In a servo's gear train this wheel passes the torque of a small pinion to the larger pinion that drives the output. All distances count from its axis.

- Driven by an 11-tooth pinion, module 0.4, shift +0.4, whose axis is 9.45 mm away; reduction 3.2 to 3.35.
- Carries 1.45 N m at stall, in both directions.
- Fixed to a 13-tooth pinion, module 0.5, shift +0.4. The pinion's end has its tips turned to 6.9 mm over 1.7 mm; behind that is a ground step on the tips, 7.51 mm across and 1 mm long.
- Two M2 screws pass at 8.68 mm.
- A 7.5 mm shaft collar turns 11.5 mm away.
- Height available: 2.8 mm.
- Greased; −10 to 45 °C in an aluminium case, without binding.
- 1,500 a year.

Thirty-six teeth give 3.27:1. At module 0.4 the pinion's shift alone would put the centres at 9.56 mm, so the wheel is shifted by −0.275 to bring them to 9.45. The tips come to 15.0 mm, which leaves 0.19 mm beside the screws and 0.26 mm beside the collar.

The teeth carry 1.45 / 0.0072 = 201 N on a face of 2.5 mm. That asks for case-hardened 16MnCr5, turned, broached, hobbed, hardened and then ground. Each tooth is thinned by 0.04 mm for run-out and a cold case.

The pinion's own teeth drive the wheel through a toothed hole, so flanks carry the torque and a press of 0.01 mm is enough. The hole leaves the pinion's tips free, and its roots too: the 6.2 mm pilot stays outside the pinion's base circle of 6.11 mm. With a 5.9 mm pilot the corners of the hole's teeth would run about 0.04 mm a side into the pinion's rounded roots. The flanks bear from 6.2 to 6.9 mm. A 7.5 mm seat, 1 mm deep, centres the wheel on the ground step instead, because a round bore can be ground after hardening and the toothed hole cannot.

CAD program (CadQuery, mm):

```python
"""Third wheel."""

import math
import cadquery as cq

STAGES = ((0.3, 9, 49), (0.3, 15, 48), (0.4, 11, 36), (0.5, 13, 33))
BACKLASHES = (0.05, 0.02, 0.04, 0.04)  # each comes off the stage's wheel; the flanks stay as hardened
PRESSURE_ANGLE, ROOT_ROUND = 20, 0.3
SHIFT, WHEEL_SHIFTS = 0.4, (-0.4, -0.4, -0.275, -0.4)  # pinions are shifted out, wheels in; the two middle stages span the same axes
PINIONS = [dict(module=module, teeth=teeth, shift=SHIFT) for module, teeth, _ in STAGES]
WHEELS = [dict(module=module, teeth=teeth, shift=shift) for (module, _, teeth), shift in zip(STAGES, WHEEL_SHIFTS)]
STUBS = {1: (4.8, 4.2), 2: (4.5, 3.9), 3: (6.9, 6.2)}  # a pinion's turned-down end, and its wheel's pilot hole; the third's clears the pinion's rounded roots
SEATS, SEAT_L, STUB_ROOM = {2: 5.2, 3: 7.5}, 1, 0.2  # second and third wheel grip a ground step behind the stub, and leave the stub's tips free
PRESS = 0.01
WHEEL_3_T = 2.5
EDGE = 0.2


def polar(radius, angle, x=0):
    return x + radius * math.cos(math.radians(angle)), radius * math.sin(math.radians(angle))


def tip_diameter(module, teeth, shift):
    return module * (teeth + 2 + 2 * shift)


def gear(length, module, teeth, shift, thin=0, tip_d=None, pilot_d=None):
    """Involute teeth with rounded roots, the first one on +x. With a pilot hole's diameter it makes the core of a toothed hole, whose roots are not rounded."""
    alpha, pitch_r = math.radians(PRESSURE_ANGLE), module * teeth / 2
    base_r, tip_r = pitch_r * math.cos(alpha), (tip_d or tip_diameter(module, teeth, shift)) / 2
    root_r = pilot_d / 2 if pilot_d else pitch_r - module * (1.25 - shift)
    thickness = module * (math.pi / 2 + 2 * shift * math.tan(alpha)) - thin

    def flank(r, side, wider=0):
        roll = math.acos(min(base_r / r, 1))
        half = thickness / (2 * pitch_r) + math.tan(alpha) - alpha - math.tan(roll) + roll + wider / r
        return cq.Vector(*polar(r, side * math.degrees(half)))

    foot_r = max(base_r, root_r + ROOT_ROUND * module * (-0.1 if pilot_d else 1.3))
    edges = [cq.Edge.makeThreePointArc(flank(tip_r, 1), cq.Vector(tip_r, 0), flank(tip_r, -1))]
    for side in (1, -1):
        face = cq.Edge.makeThreePointArc(*[flank(r, side) for r in (tip_r, 0.55 * foot_r + 0.45 * tip_r, foot_r)])
        edges.append(face)
        end = flank(foot_r, side)
        if not pilot_d:
            start, end = end, flank(root_r - 0.01 * module, side, ROOT_ROUND * module)
            edges.append(cq.Edge.makeTangentArc(start, face.tangentAt(1), end))
        edges.append(cq.Edge.makeLine(end, flank(0.9 * root_r, side)))
    edges.append(cq.Edge.makeLine(flank(0.9 * root_r, 1), flank(0.9 * root_r, -1)))
    tooth = cq.Solid.extrudeLinear(cq.Wire.assembleEdges(edges), [], cq.Vector(0, 0, length))

    ring = cq.Workplane("XY").polarArray(0, 0, 360, teeth).eachpoint(lambda loc: tooth.moved(loc))
    return cq.Workplane("XY").circle(root_r).extrude(length).union(ring)


def stub_hole(k, length):
    """The toothed hole in which wheel k grips the turned-down end of its pinion."""
    stub_d, pilot_d = STUBS[k]
    return gear(length, **PINIONS[k], thin=PRESS, tip_d=stub_d + (STUB_ROOM if k in SEATS else -PRESS), pilot_d=pilot_d)


def flat_wheel(k, thickness):
    return gear(thickness, **WHEELS[k - 1], thin=BACKLASHES[k - 1]).cut(stub_hole(k, thickness))


seat = cq.Workplane("XY").circle(SEATS[3] / 2).extrude(SEAT_L)
lead_in = cq.Workplane(obj=cq.Solid.makeCone(SEATS[3] / 2 + EDGE, SEATS[3] / 2 - EDGE, 2 * EDGE))

result = flat_wheel(3, WHEEL_3_T).cut(seat).cut(lead_in)
```
